Each arm of a small toy robot swings on one of these pins; with two per toy, that makes 600,000 a year. The pin goes in from the top through three plastic pieces. Down from the top face, they are a cover with a 2.2 mm hole from 0 to 1.2, the arm with a 2.2 mm hole from 1.4 to 6.2, and a yoke with a 1.97 mm hole from 6.3 to 9.6, its first 0.3 chamfered, below which nothing may stick out. A child may push the fist with 10 N, 22 from the pin, while the arm's stop works at only 2.6. The pin must never come loose in a child's hands.

The stop's short lever decides the load: 10 × 22 / 2.6 = 85 N, and with the push itself about 95 N on the pin. Held in cover and yoke, 5.1 apart, a 2 mm pin bends at 95 × 5.1 / 4 = 121 N mm, or 154 MPa. Steel takes that easily, and a plastic pin of this size would not.

- The shank is 2.0, free in cover and arm and tight in the yoke. It is 9.5 long and ends 0.1 inside the yoke's lower face.
- The last 0.6 is a point, which finds the next hole across the gaps. That leaves about 2.3 of full grip, where the shank is knurled; the knurl isn't drawn. Its crests are to be 2.18 across: they bite into the yoke's 1.97 hole, and still pass the 2.2 holes above it.
- The head is 3.2 across and 0.7 high with a rounded rim. It stops the pin at its depth and gives fingernails little to pull on.

Cold heading makes head and shank from wire in one stroke, with no chips.

The part in FreeCAD (millimetres):

```python
"""Shoulder pin, drawn upside down: z = 0 is the cover's top face, under the head, and z grows toward the point."""

import math
import FreeCAD as App
import Part
from FreeCAD import Vector

PIN_D, PIN_HEAD_D, PIN_HEAD_H, PIN_POINT = 2, 3.2, 0.7, 0.6  # the point leads a pin from lug to lug
SHOULDER_PIN_L = 9.5


def slope(degrees):
    return math.tan(math.radians(degrees))


def peg(d, start, end, point=0.3):
    """A peg with a chamfered tip."""
    neck = end - point
    shank = Part.makeCylinder(d / 2, neck - start, Vector(0, 0, start))
    tip = Part.makeCone(d / 2, d / 2 - point * slope(35), point, Vector(0, 0, neck))
    return shank.fuse(tip)


length = SHOULDER_PIN_L

head = Part.makeCylinder(PIN_HEAD_D / 2, PIN_HEAD_H, Vector(0, 0, -PIN_HEAD_H))
head = head.makeFillet(0.3, [e for e in head.Edges if abs(e.CenterOfMass.z + PIN_HEAD_H) < 0.01])

result = head.fuse(peg(PIN_D, 0, length, PIN_POINT)).removeSplitter()
Part.show(result)
```
